We need the piece that carries a pH electrode on a handheld meter, 20,000 a year. Datum: the flat floor of the T-slot in the meter's rubber boot, on its centreline.

- **Slot:** 25 mm wide, 5.0 mm high, 30 mm long, lower end closed. Mouth 9.5 mm wide, edges 2.5 mm thick. The floor's middle 12 mm is crowned by up to 1 mm. The piece slides in by hand and must stay when the electrode is pulled out.
- **Electrode:** 12 ±0.1 mm body, parallel to the slot. It must hold 1.2 N wet at any depth, and slide at 15 N or less.
- **Loads:** 50 N away from the meter; 100 N sideways at the electrode's axis.
- **Room:** 30 mm along the slot, 30 mm wide, 28 mm above the datum.
- **Surroundings:** -10 to 60 °C, water, 70% ethanol; it must drain.

Tools open in one straight line, and nobody trims parts.

Gripping gently and taking a 100 N push call for two shapes: a split socket with thin arms, and a closed oval sleeve round it. One PC-ABS injection moulding makes both, pulled along the bore.

The socket's free bore is 11.78 mm, so a 12 mm body spreads the arms by 0.22 mm in all. The bore sits 0.11 mm low, because the root under the electrode cannot give. Both mouths open to 13 mm as a lead-in, and the open ends drain.

The foot measures 5.3 mm from lips to wings and so squeezes the 5.0 mm slot. A hollow between the lips clears the crown. The tool parts at mid-length, so draft costs only 0.13 mm of that squeeze at each end, and the lips' lands stay level.

Two 1.4 mm ribs form the neck, since a solid one would sink. They stand 2.8 mm high, over the 2.5 mm rubber edges. The pin gates break off in sunk wells, so nothing needs trimming.

CAD program (CadQuery, mm):

```python
"""Holder."""

import cadquery as cq
from math import cos, radians, sin, sqrt, tan

LENGTH = 30  # the far end is open, and the socket runs through to it
WAIST_Y = -2  # before mid-length, so that the longer rear cores keep the piece on the ejector side
DRAFT, SLEEVE_DRAFT = 0.5, 1
EDGE_R, BLEND_R = 0.3, 0.3  # outer edges, inside corners at lips and root
FOOT_W, FOOT_T = 24.4, 4.4
LIP_SPAN, LIP_H, LIP_R = 15.5, 0.9, 0.5  # lips and hollow run the foot's whole length
CREST = 0.15  # taken off each lip for a level land, which presses on the slot's floor from end to end
HOLLOW_ANGLE = 22  # slope of the hollow where it leaves the lips
NECK_L, NECK_H = 18, 2.8
NECK_R = 0.6  # blends round the ribs, against a push from the side
RIB_T, RIB_PITCH = 1.4, 6.4  # open between the ribs from end to end
SLEEVE_W, SLEEVE_H, WALL = 26.4, 16.7, 1.75
ELECTRODE_D = 12
GRIP = 0.22  # interference at the waist, for bodies of 11.9 to 12.1
SOCKET_D = 14.3
GAP_ANGLE = 76
MOUTH_D, LEAD_ANGLE, LEAD_L = 13, 20, 2
PAD_W, LOWER_PAD_X = 1.7, 4
DIMPLE_D, DIMPLE_Z = 1.9, 3.5
MARK_DEPTH, MARK_SLOPE = 0.25, 15
PIP_D, PIP_H = 1.1, 0.2
FOOT_Z = LIP_H + FOOT_T / 2
FOOT_TOP = LIP_H + FOOT_T
SLEEVE_Z = FOOT_TOP + NECK_H + SLEEVE_H / 2
HEIGHT = SLEEVE_Z + SLEEVE_H / 2
FLOOR_Z, ROOF_Z = FOOT_TOP + NECK_H + WALL, HEIGHT - WALL
BORE_D = ELECTRODE_D - GRIP
BORE_Z = SLEEVE_Z - GRIP / 2  # the root carries the electrode on the axis, clear of the roof; the arms take all the grip
PADS = [(0, ROOF_Z + WALL / 2), (LOWER_PAD_X, FLOOR_Z - WALL / 2)]
GATES = [(0, DIMPLE_Z), *PADS]


def drafted(section, length, angle):
    """A section drawn forward from y = 0, with draft on all its walls."""
    inset = length / 2 * tan(radians(angle))
    end = section(inset).val().translate(cq.Vector(0, -length / 2, 0))
    return cq.Workplane(obj=cq.Solid.makeLoft([section().val(), end], True))


def foot_section(inset=0):
    """The round-edged plate, with the hollow between its two lips."""
    end_x = (FOOT_W - FOOT_T) / 2
    top, bottom = FOOT_TOP - inset, LIP_H + inset
    blend_x, blend_z = LIP_SPAN / 2 + BLEND_R, LIP_H - BLEND_R
    side_x, lip_z = LIP_SPAN / 2 - inset, LIP_R - CREST
    # where the lip's rounding runs into the hollow
    slope = radians(HOLLOW_ANGLE)
    hollow_x = LIP_SPAN / 2 - LIP_R - (LIP_R - inset) * sin(slope)
    hollow_z = lip_z - (LIP_R - inset) * cos(slope)
    return (
        cq.Workplane("XZ")
        .moveTo(-end_x, top)
        .lineTo(end_x, top)
        .tangentArcPoint((end_x, bottom), relative=False)
        .lineTo(blend_x, bottom)
        .tangentArcPoint((side_x, blend_z), relative=False)
        .lineTo(side_x, lip_z)
        .tangentArcPoint((hollow_x, hollow_z), relative=False)
        .tangentArcPoint((-hollow_x, hollow_z), relative=False)
        .tangentArcPoint((-side_x, lip_z), relative=False)
        .lineTo(-side_x, blend_z)
        .tangentArcPoint((-blend_x, bottom), relative=False)
        .lineTo(-end_x, bottom)
        .tangentArcPoint((-end_x, top), relative=False)
        .close()
    )


def sleeve_section(inset=0):
    """The sleeve's oval, so far inside its outer skin."""
    return cq.Workplane("XZ", origin=(0, 0, SLEEVE_Z)).slot2D(SLEEVE_W - 2 * inset, SLEEVE_H - 2 * inset)


def room_section(inset=0):
    """The open room in and round the socket, whose root blends into the sleeve's floor.

    The socket is a split ring: two spring arms with rounded tips.
    """
    end_x = (SLEEVE_W - SLEEVE_H) / 2
    top = SLEEVE_H / 2 - WALL - inset
    socket_r, bore_r = SOCKET_D / 2 + inset, BORE_D / 2 - inset
    tip_r = EDGE_R + inset
    bore = cq.Vector(0, BORE_Z - SLEEVE_Z)

    # Directions along the arm's end face and into the arm
    half_gap = radians(GAP_ANGLE / 2)
    along = cq.Vector(sin(half_gap), cos(half_gap))
    into = cq.Vector(cos(half_gap), -sin(half_gap))

    # Centres of the roundings at the root and at the tip's outer and inner corners
    root_z = WALL + BLEND_R - SLEEVE_H / 2
    root = cq.Vector(sqrt((SOCKET_D / 2 + BLEND_R) ** 2 - root_z**2), root_z)
    outer = into * EDGE_R + along * sqrt((SOCKET_D / 2 - EDGE_R) ** 2 - EDGE_R**2)
    start = into * EDGE_R - bore
    rise = start.dot(along)
    reach = sqrt((BORE_D / 2 + EDGE_R) ** 2 - start.dot(start) + rise**2) - rise
    inner = into * EDGE_R + along * reach

    # One arm from root to bore, and its mirror image
    right = [
        root.normalized() * socket_r,
        outer.normalized() * socket_r,
        outer - into * tip_r,
        inner - into * tip_r,
        bore + (inner - bore).normalized() * bore_r,
    ]
    left = [cq.Vector(-p.x, p.y) for p in right]
    return (
        cq.Workplane("XZ", origin=(0, 0, SLEEVE_Z))
        .moveTo(-end_x, top)
        .lineTo(end_x, top)
        .tangentArcPoint((end_x, -top), relative=False)
        .lineTo(root.x, -top)
        .tangentArcPoint(right[0], relative=False)
        .tangentArcPoint(right[1], relative=False)
        .tangentArcPoint(right[2], relative=False)
        .lineTo(right[3].x, right[3].y)
        .tangentArcPoint(right[4], relative=False)
        .tangentArcPoint(left[4], relative=False)
        .tangentArcPoint(left[3], relative=False)
        .lineTo(left[2].x, left[2].y)
        .tangentArcPoint(left[1], relative=False)
        .tangentArcPoint(left[0], relative=False)
        .tangentArcPoint((-root.x, -top), relative=False)
        .lineTo(-end_x, -top)
        .tangentArcPoint((-end_x, top), relative=False)
        .close()
    )


# Front half of foot and sleeve, with rounded outer edges and level lands on the lips
foot = drafted(foot_section, LENGTH, DRAFT).faces("<Y").edges().fillet(EDGE_R)
foot = foot.cut(cq.Workplane("XY", origin=(0, 0, -LIP_H)).box(SLEEVE_W, 2 * LENGTH, 2 * LIP_H))
sleeve = drafted(sleeve_section, LENGTH, SLEEVE_DRAFT).faces("<Y").edges().fillet(EDGE_R)

# Neck ribs, blended into foot and sleeve
ribs = (
    cq.Workplane("XZ", origin=(0, 0, FOOT_TOP + NECK_H / 2))
    .rarray(RIB_PITCH, 1, 2, 1)
    .rect(RIB_T, NECK_H + WALL)
    .extrude(NECK_L / 2, taper=DRAFT)
)
rib_reach = RIB_PITCH / 2 + RIB_T
holder = (
    foot.union(ribs)
    .union(sleeve)
    .edges("not |Z")
    .edges(
        cq.selectors.BoxSelector(
            (-rib_reach, -NECK_L / 2 - 0.1, FOOT_TOP - 0.5),
            (rib_reach, -0.1, FOOT_TOP + NECK_H + 0.5),
        )
    )
    .fillet(NECK_R)
)
holder = holder.mirror("XZ", union=True)

# The room, drafted both ways from the waist, leaves the sleeve's wall and the socket standing
room = drafted(room_section, LENGTH + 2 * abs(WAIST_Y), -DRAFT)
holder = holder.cut(room.translate((0, WAIST_Y, 0)))
holder = holder.cut(room.mirror("XZ").translate((0, WAIST_Y, 0)))

# Lead-in for the electrode at each end
lead = (
    cq.Workplane("XZ", origin=(0, -LENGTH / 2, SLEEVE_Z))
    .circle(MOUTH_D / 2)
    .extrude(-LEAD_L, taper=LEAD_ANGLE)
)
holder = holder.cut(lead).cut(lead.mirror("XZ"))

# Gate wells and their pips
pad_wells = (
    cq.Workplane("XZ", origin=(0, -LENGTH / 2, 0))
    .pushPoints(PADS)
    .rect(PAD_W, WALL)
    .extrude(-MARK_DEPTH, taper=MARK_SLOPE)
)
dimple = (
    cq.Workplane("XZ", origin=(0, -LENGTH / 2, DIMPLE_Z))
    .circle(DIMPLE_D / 2)
    .extrude(-MARK_DEPTH, taper=MARK_SLOPE)
)
pips = (
    cq.Workplane("XZ", origin=(0, MARK_DEPTH - LENGTH / 2, 0))
    .pushPoints(GATES)
    .circle(PIP_D / 2)
    .extrude(PIP_H, taper=MARK_SLOPE)
)
holder = holder.cut(pad_wells).cut(dimple).union(pips)

result = holder
```
